We need the bulkhead that closes the aft end of a drone's camera bay and steadies the front end of its tail tube.

Take x from the centre line and z from the belly. The bulkhead stands between two side plates whose inner faces are at x = ±45. Each is 3 mm thick and has a slot 3.2 mm wide and 16.2 mm high, centred on z = 48. It rests on a tray whose top is at z = 19, and must not rise above z = 138, where the hatch begins.

The tail tube is 10 mm in diameter, on the centre line at z = 95.5, and ends in this bulkhead. A hard elevator input puts about 20 N across the tube's end, in any direction. Everything is glued. The aircraft flies between -10 and 40 °C, and each gram this far aft has to be earned. Quantity: 300 a year.

The slots ask for a 3 mm sheet, and the load is light, so this is laser-cut birch plywood. It is 90 mm wide and fills the full height from z = 19 to 138, which keeps the two side plates parallel over their whole depth. One tab each side, 16 mm high, goes through its slot and ends flush with the outer face.

The tail tube sits in a 10.1 mm hole, leaving a thin glue gap. Bearing pressure is 20 N / (10 x 3 mm) = 0.7 MPa, far below what the plywood takes.

The rest is opened up to save weight: one window 74 x 41 mm below, and two of 25 x 45 mm above. They leave a post on the centre line with 7 mm of wood on each side of the tube, and a full-width band 14 mm deep below it. Window corners have a 6 mm radius, so cracks have no sharp place to start.

The model, in CadQuery:

```python
"""Rear former."""

import cadquery as cq

DECK = 138
SLIDE = 0.1
TAIL_TUBE_D = 10
TAIL_TUBE_Z = 95.5
PLY = 3
TAB = 16
CAGE_HALF = 45
TRAY_Z = 16
BAY_Z = 78
FORMER_TAB_Z = 48


def tabs(places, half=CAGE_HALF):
    """Tabs to both sides of a cross piece."""
    return (
        cq.Workplane("XY")
        .pushPoints([(0, v) for v in places])
        .rect(2 * (half + PLY), TAB)
        .extrude(PLY)
    )


def window(xs, ys, radius=6):
    return (
        cq.Workplane("XY")
        .center(sum(xs) / 2, sum(ys) / 2)
        .rect(xs[1] - xs[0], ys[1] - ys[0])
        .extrude(PLY)
        .edges("|Z")
        .fillet(radius)
    )


def former(top):
    """A bulkhead from the tray up to that height, drawn with Y up."""
    return (
        cq.Workplane("XY")
        .center(0, (TRAY_Z + PLY + top) / 2)
        .rect(2 * CAGE_HALF, top - TRAY_Z - PLY)
        .extrude(PLY)
        .union(tabs([FORMER_TAB_Z]))
    )


plate = (
    former(DECK)
    .cut(window((-37, 37), (TRAY_Z + PLY + 11, BAY_Z - 7)))
    .faces(">Z")
    .workplane(origin=(0, TAIL_TUBE_Z, 0))
    .hole(TAIL_TUBE_D + SLIDE)
)
for xs in ((-37, -12), (12, 37)):
    plate = plate.cut(window(xs, (BAY_Z + 7, DECK - 8)))

result = plate
```
